A conveyor for heavy stacks of panels has driven rollers on fixed axles. This part carries one end of five of them.

- Datum: the first roller's axis. The axes lie in one level row, 349.25 mm apart.
- Each axle is 25.4 mm across, with a square end face and an M12 thread. The face bears on the part.
- Fixed chain loops join neighbouring rollers, without tensioners.
- The part is fixed to the upright side of a steel rail 101.6 mm deep, whose top lies 157.4 mm below the axes.
- Cross members lie on the rail between the rollers. The nearest begins 83 mm from a roller's axis.
- Each axle end brings 3.3 kN down. At the drive's limit, chains add up to 6.4 kN along the row and 3.2 kN down at the first axle.
- 48 are needed a year.

Chain loops without tensioners make the hole pitch the dimension that matters. I therefore laser-cut all five holes in one S235 plate, 9.53 mm thick. The holes are 13.5 mm, for M12 bolts into the axles.

Each axle gets a tooth 150 mm wide. Its edge stands 75 mm from the axis and leaves 8 mm to the nearest cross member. Between the teeth the plate drops to the rail's top, so cross members pass over it.

The chains' pull bends the first tooth most at the rail: 6.4 kN × 157 mm / (9.53 × 150² / 6) = 28 MPa. Below that level a continuous band 40 mm high lies against the rail for welding, and it holds the five teeth in position during handling.

CAD program (FreeCAD, mm):

```python
"""Stack comb."""

import math
import FreeCAD as App
import Part
from FreeCAD import Vector

PLATE = 9.53
DEEP = 101.6
CLEAR = {6: 6.6, 8: 9, 10: 11, 12: 13.5, 16: 17.5, 20: 22}  # clearance holes, ISO 273
FOOT_TOP = 165
CHAIN_LINK = 15.875  # ISO 606
STACK_PITCH = 22 * CHAIN_LINK
STACK_Z = 424
STACK_RAIL_Z = FOOT_TOP + DEEP / 2
STACK_TOOTH = 150
STACK_ROLLERS = 10


def outline(*corners):
    """A polygon; a corner's third number is its radius."""
    points = [Vector(c[0], c[1], 0) for c in corners]
    bends = []
    for i, corner in enumerate(corners):
        p = points[i]
        if len(corner) == 2:
            bends.append([p])
            continue
        radius = corner[2]
        back = (points[i - 1] - p).normalize()
        ahead = (points[(i + 1) % len(points)] - p).normalize()
        half_angle = back.getAngle(ahead) / 2
        setback = radius / math.tan(half_angle)
        middle = p + (back + ahead).normalize() * (radius / math.sin(half_angle) - radius)
        bends.append([p + back * setback, middle, p + ahead * setback])
    edges = []
    for i, bend in enumerate(bends):
        edges.append(Part.LineSegment(bends[i - 1][-1], bend[0]).toShape())
        if len(bend) == 3:
            edges.append(Part.Arc(*bend).toShape())
    return Part.Face(Part.Wire(edges))


def blank(thickness, face):
    """A flat piece of sheet or plate, lying on z = 0."""
    return face.extrude(Vector(0, 0, thickness))


def comb(count):
    """Carries count rollers, one on each tooth. The plate lies flat: x runs along the row from the first roller's axis, y points up from it, and z is the thickness."""
    top, half, last = STACK_RAIL_Z + DEEP / 2 - STACK_Z, STACK_TOOTH / 2, (count - 1) * STACK_PITCH
    edge = []
    for k in range(count):
        x = k * STACK_PITCH
        edge += [(x - half, top, 6), (x - half, 30, 20), (x + half, 30, 20), (x + half, top, 6)]
    plate = blank(PLATE, outline((last + half, top - 40), (-half, top - 40), *edge[1:-1]))
    holes = [Part.makeCylinder(CLEAR[12] / 2, PLATE + 2, Vector(k * STACK_PITCH, 0, -1)) for k in range(count)]
    return plate.cut(holes)


result = comb(STACK_ROLLERS // 2)
Part.show(result)
```
